The wrist housing of a welding robot swings about J5 in a 112 mm slot, y = −52 to 60 from the wrist centre, and holds the hollow flange drive J6, which points down z with a 36 mm cable through it. On J5 it takes a hub at y = −50 (48 mm spigot, 6 mm deep, eight M4 and two 5 mm pins on 37 mm) and a trunnion at y = 58 (20 mm spigot, four M3 on 29 × 14 mm); on J6 a 76 × 8 mm bearing ring from z = −62 to −70, under a 94 mm retainer with six M3 on 85 mm, a 69.6 mm gear from −51 to −60, a 60 mm seal above it, and at y = 40.8 a 19 mm pinion sleeve, bored 0.3 mm off centre and turned by two set screws to adjust the mesh. Above the sleeve, under a 30 mm sealing cap, a 28.9 mm bevel wheel drives the pinion; its mate, 15.8 mm across, comes in along J5 through the trunnion. Peaks are 43 N m on J5 and 18 on J6, in grease inside and spatter outside, for 300 robots a year.

Every gram here loads the joints that carry the wrist, so the housing is aluminium, A356, sand cast standing on its flange end and then milled from both ends of J6 and from both ears.

The J6 bore steps down from the flange end: 94.4 mm for the retainer, 76 for the bearing, 72 for the gear, 60 for the seal and 47 for the cable. All are cut from one side, so gear, bearing and seal run true to each other. The 114 mm body leaves almost 10 mm round the retainer, but only 2.8 mm where the near ear's face cuts it flat.

The ears are faced at −50 and 58, which leaves 2 mm to the slot on either side. The near ear's M4 threads are 13 mm deep, as they carry J5's torque into aluminium. The pinion's bore stands 0.3 mm aside, to match the eccentric sleeve, and two M4 holes from the side reach the sleeve's collar. A grease port opens on the opposite side.

The part in CadQuery (millimetres):

```python
"""Wrist housing."""

import math
import cadquery as cq

DRAFT = math.tan(math.radians(1.2))
STOCK = 3  # on the cast faces that are machined
LEAD_IN = 0.5
PORT = 10  # for grease, M10 x 1
EAR_DOWEL = (4, 8, 5, 8)
PITCH = {3: 0.5, 4: 0.7, 5: 0.8, 6: 1, 8: 1.25, 10: 1.5, 12: 1.75}
CENTRE = [(0, 0)]
FIT = True


def facing(way, x=0, y=0, z=0):
    """A face at x, y, z that looks along way."""
    normal = tuple(float(way[0] + "1") * (way[1] == axis) for axis in "XYZ")
    return cq.Plane((x, y, z), (0, 1, 0) if way[1] == "X" else (1, 0, 0), normal)


def polar(radius, angle, x=0, y=0):
    return x + radius * math.cos(math.radians(angle)), y + radius * math.sin(math.radians(angle))


def ring_of(diameter, count, start=0):
    return [polar(diameter / 2, start + 360 * k / count) for k in range(count)]


def pinned_ring(diameter, count, start=0):
    """The places of a ring's screws, and the two opposite ones that take dowels."""
    places = ring_of(diameter, count, start)
    dowels = places[::count // 2]
    return [p for p in places if p not in dowels], dowels


def grid(across, high, x=0, y=0):
    return [(x + i * across / 2, y + j * high / 2) for i, j in ((-1, -1), (1, -1), (1, 1), (-1, 1))]


def drilled(face, at, d, depth, over=0):
    """Like holes under a face; over: how far above the face the cut begins."""
    return cq.Workplane(face).workplane(offset=over).pushPoints(at).circle(d / 2).extrude(-(depth + over))


def tapped(face, at, thread, depth):
    pitch = PITCH[thread]
    core = drilled(face, at, round(thread - pitch, 1), depth + 3 * pitch)
    return drilled(face, at, thread, depth).union(core)


def turned(profile):
    """The solid that a closed profile of (radius, height) gives about Z."""
    return cq.Workplane("XZ").polyline(profile).close().revolve(360, (0, 0, 0), (0, 1, 0))


def seat(face, steps, over=7):
    """A stepped bore under a face. Steps: (diameter, depth), with FIT added for an H7 seat, which has a lead-in. Depth 0 only faces it."""
    profile, top = [(0, over)], over
    for d, depth, *fit in steps:
        profile += [(d / 2 + LEAD_IN, top), (d / 2, top - LEAD_IN)] if fit else [(d / 2, top)]
        top = -depth
        profile.append((d / 2, top))
    return cq.Workplane(obj=turned([*profile, (0, top)]).val().moved(face.location))


def drafted(x0, x1, y0, y1, r, low, high):
    """A block with rounded corners drawn from low to high, widest at the low end."""
    inset = DRAFT * (high - low)
    foot = cq.Sketch().rect(x1 - x0, y1 - y0).vertices().fillet(r)
    head = cq.Sketch().rect(x1 - x0 - 2 * inset, y1 - y0 - 2 * inset).vertices().fillet(r - inset)
    return (
        cq.Workplane("XY", origin=((x0 + x1) / 2, (y0 + y1) / 2, low))
        .placeSketch(foot, head.moved(cq.Location((0, 0, high - low))))
        .loft(ruled=True)
    )


SLOT_NEAR = -52
SLOT_FAR = 60
CROSSED = (60, 76, 8)  # the crossed roller bearings of J5 and J6
RETAINER_SCREWS = ring_of(85, 6, 30)
WRIST_R, WRIST_END, WRIST_DECK = 57, -80, -36
NEAR_EAR, FAR_EAR, EAR_TOP = SLOT_NEAR + 2, SLOT_FAR - 2, 20
MODULE, PINION_TEETH, WHEEL_TEETH = 0.8, 17, 85  # the last stage of J6
PINION_Y = MODULE * (PINION_TEETH + WHEEL_TEETH) / 2
ECCENTRIC, SHIM = 0.3, 0.5  # the pinion's sleeve is turned until its teeth run without play, and shims do the same for the bevels
SLEEVE_OD = 19
COLLAR_FROM = 18
COLLAR_TO = 24
EAR_SIDE, GEAR_ROOM = 25, 30
HOLLOW = 45  # clear bore of the flange
J6_BEARING_TOP = -62
EAR_PILOT, EAR_SUNK, TRUNNION_SCREWS = 48, 6, grid(29, 14)
EAR_SCREWS, EAR_DOWELS = pinned_ring(37, 10)

low = WRIST_END - STOCK

# the near ear takes the J5 hub
side = math.degrees(math.atan2(50, -44) - math.acos((6 - 31) / math.hypot(44, 50)))
ear = (
    cq.Workplane("XZ", origin=(0, -20, 0))
    .moveTo(-44, -56)
    .lineTo(44, -56)
    .threePointArc(polar(6, (side - 90) / 2, 44, -50), polar(6, side, 44, -50))
    .lineTo(*polar(31, side))
    .threePointArc((0, 31), polar(31, 180 - side))
    .lineTo(*polar(6, 180 - side, -44, -50))
    .threePointArc(polar(6, 225 - side / 2, -44, -50), (-44, -56))
    .close()
    .extrude(40)
    .intersect(drafted(-70, 70, -70, -23, 4, low, 40))
    .intersect(turned([(0, low), (WRIST_R - 0.5, low), (WRIST_R - 3, 40), (0, 40)]))
)

# the far ear holds the bevel gears
far_ear = drafted(-EAR_SIDE, EAR_SIDE, 21.5, FAR_EAR + 4.5, 8, low, EAR_TOP).faces(">Z").edges().fillet(3)

wrist = (
    turned([(0, low), (WRIST_R, low), (WRIST_R - 1, WRIST_DECK), (0, WRIST_DECK)])
    .faces(">Z")
    .edges()
    .fillet(5)
    .union(ear)
    .union(far_ear)
)

# the cast room inside
wrist = wrist.cut(
    turned([(0, WRIST_END - 45), (32, WRIST_END - 45), (33, WRIST_END - STOCK), (31, -53), (21, -49), (20, -43), (0, -43)])
)

# the milled faces of the ears
near_face = facing("-Y", y=NEAR_EAR)
far_face = facing("+Y", y=FAR_EAR)
wrist = wrist.cut(cq.Workplane(near_face).rect(120, 200).extrude(9))
wrist = wrist.cut(cq.Workplane(far_face).rect(120, 200).extrude(6))

# the bores
wrist = (
    wrist.cut(
        seat(
            facing("-Z", z=WRIST_END),
            [(140, 0), (94.4, 5), (CROSSED[1], J6_BEARING_TOP - WRIST_END, FIT), (72, 31), (60, 37, FIT), (54, 39), (HOLLOW + 2, 46)],
            4,
        )
    )
    .cut(seat(near_face, [(EAR_PILOT, EAR_SUNK, FIT)], 0))
    .cut(seat(far_face, [(20, 3, FIT), (17, 9)], 0))
    .cut(
        seat(
            facing("+Z", ECCENTRIC, PINION_Y, EAR_TOP),
            [(GEAR_ROOM, EAR_TOP + COLLAR_TO + SHIM), (SLEEVE_OD, 70, FIT), (17, 80.5)],
            2,
        )
    )
)

# the holes
hub_face = facing("-Y", y=NEAR_EAR + EAR_SUNK)
sleeve_face = facing("+X", EAR_SIDE - 1, PINION_Y, -(COLLAR_FROM + COLLAR_TO) / 2)
wrist = (
    wrist.cut(tapped(facing("-Z", z=WRIST_END + 5), RETAINER_SCREWS, 3, 8))  # retainer
    .cut(tapped(hub_face, EAR_SCREWS, 4, 13))  # hub
    .cut(drilled(hub_face, EAR_DOWELS, EAR_DOWEL[2], EAR_DOWEL[3] + 1))  # hub dowels
    .cut(tapped(far_face, TRUNNION_SCREWS, 3, 7))  # trunnion
    .cut(drilled(sleeve_face, [(-6, 0), (6, 0)], 4, 12))  # sleeve
    .cut(drilled(facing("-X", 2 - EAR_SIDE, PINION_Y, 4), CENTRE, PORT, 10, over=1))  # grease
    # zero, for J5 with the forearm's nose, and for J6 with the flange's dowel
    .cut(drilled(facing("-Z", y=52.5, z=WRIST_END), CENTRE, 4, 6, over=1))
)

result = wrist
```
